Wanted, 600 a year: the piece that closes the top of an air chuck against chips and coolant, and keeps an open way at least 18 mm across down through its cylinder, which holds up to 7 bar. Depths from the chuck's face, it sits in a recess 96 mm across and 5 deep with M4 threads at 42.5 mm radius on 30°, 150° and 270°, above a plunger that rises to 5.5 mm; jaws 31 mm wide stand up through the face at 90°, 210° and 330°, from 33.5 mm radius outward, each carrying a chip guard 38 mm wide that slides 0.2 mm above the face and reaches in past 26 mm radius throughout the stroke; a drain in the chuck's body lets out coolant and fines that get in. A sliding plunger and, at 85 mm depth, a fixed plate seal round it with O-rings in 25 mm bores; a setting ring comes up to 91 mm, and a removable plug 20.9 mm across and 20 long closes the top.

A thin disc and a long sleeve in one piece need no joint inside the cylinder. Cut from bar, it would start at about 96 × 90 mm, or 5 kg, for some 0.3 kg of part. It is therefore investment cast in steel, turned, ground where seals run, and nickel plated against coolant.

The sleeve is 24.9 mm outside and 20 mm inside. At 7 bar its 2.45 mm wall sees 0.7 × 12.45 / 2.45 = 3.6 MPa. It ends 90 mm deep, 1 mm above the setting ring, and its tapered tip enters the O-rings without cutting them.

The disc is 5 mm thick, flush with the face and 0.5 mm clear of the raised plunger. Notches 32 mm wide, starting at 30 mm radius, let the jaws through, and the chip guards cover the gaps left in front of them. That keeps chips out but not all coolant: some still creeps in with fines through the 0.2 mm under the guards, and has to leave by the body's drain. Screw seats leave only 1 mm under the M4 heads, which is enough because the screws resist little more than seal drag. A 21 mm seat ends in a 0.5 mm shoulder that carries the plug.

CAD program (build123d, mm):

```python
"""Cover. Closes the plunger bore; its sleeve carries the central bore through the cylinder. Origin: middle of its top."""

from collections import namedtuple
from math import cos, radians, sin, tan
from build123d import *

HoleSize = namedtuple("HoleSize", "drill depth mouth tap pitch tap_depth", defaults=(0, 0, 0, 0))
DRILL_POINT = 118
EDGE = 0.5
LEAD_IN, LEAD_IN_LENGTH = 0.8, 1.4  # where an O-ring enters
SEALED_PLAY = 0.1
GAP = 0.3  # between faces that do not guide
JAW_ANGLES = (210, 90, 330)
WEB_ANGLES = (30, 150, 270)
SLOT_W = 31
COVER_D = 96
COVER_T = 5  # clears the plunger when it is up
COVER_SCREW_R, COVER_SCREW_SEAT = 42.5, HoleSize(8, 4)
COVER_SCREW_HOLE = HoleSize(4.5, COVER_T)
COVER_EDGE = 0.3
NOTCH_R, NOTCH_W, NOTCH_CORNER = 30, SLOT_W + 1, 3
SLEEVE_D, SLEEVE_BORE, SLEEVE_L = 25, 20, 90
PLUG_D = 21
PLUG_L = 20


def polar(radius, angle, z=0.0):
    return radius * cos(radians(angle)), radius * sin(radians(angle)), z


def ring_of(radius, angles, z=0.0):
    return [polar(radius, angle, z) for angle in angles]


def turned(outline):
    """A solid of revolution about z from its (radius, z) corners."""
    with BuildPart() as solid:
        with BuildSketch(Plane.XZ):
            Polygon(*outline, align=None)
        revolve(axis=Axis.Z)
    return solid.part


def drill(size, places, flat=False):
    """Cuts a hole, with its mouth and thread, down the z axis of each place in the piece being built."""
    core, wide = size.drill / 2, (size.tap or size.drill) / 2
    mouth = max(size.mouth / 2, wide)
    point = 0 if flat else core / tan(radians(DRILL_POINT / 2))
    outline = [(0, 1.5), (mouth, 1.5)]
    if mouth > wide:
        outline += [(mouth, 0), (wide, wide - mouth)]
    if 0 < size.tap_depth < size.depth:
        outline += [(wide, -size.tap_depth), (core, -size.tap_depth), (core, -size.depth)]
    else:
        outline += [(wide, -size.depth)]
    cutter = turned(outline + [(0, -size.depth - point)])
    with Locations(*places):
        add(cutter, mode=Mode.SUBTRACT)


def cover_openings():
    """Cuts the jaw notches into the cover being built."""
    with BuildPart() as notch:
        Box(COVER_D / 2, NOTCH_W, 4 * COVER_T, align=(Align.MIN, Align.CENTER, Align.CENTER))
        fillet(notch.edges().filter_by(Axis.Z), NOTCH_CORNER)
    with Locations(*[Rot(0, 0, angle) for angle in JAW_ANGLES]):
        with Locations((NOTCH_R, 0, 0)):
            add(notch.part, mode=Mode.SUBTRACT)


rim, sleeve, bore, seat = (COVER_D - GAP) / 2, (SLEEVE_D - SEALED_PLAY) / 2, SLEEVE_BORE / 2, PLUG_D / 2
with BuildPart() as cover:
    with BuildSketch(Plane.XZ):
        Polygon(
            (bore + EDGE, -SLEEVE_L), (sleeve - LEAD_IN, -SLEEVE_L), (sleeve, LEAD_IN_LENGTH - SLEEVE_L),
            (sleeve, -COVER_T), (rim - EDGE, -COVER_T), (rim, EDGE - COVER_T),
            (rim, -COVER_EDGE), (rim - COVER_EDGE, 0), (seat + EDGE, 0), (seat, -LEAD_IN_LENGTH),
            (seat, -PLUG_L), (bore, -PLUG_L), (bore, EDGE - SLEEVE_L),
            align=None,
        )
    revolve(axis=Axis.Z)
    cover_openings()
    drill(COVER_SCREW_HOLE, ring_of(COVER_SCREW_R, WEB_ANGLES))
    drill(COVER_SCREW_SEAT, ring_of(COVER_SCREW_R, WEB_ANGLES), flat=True)

result = cover.part
```
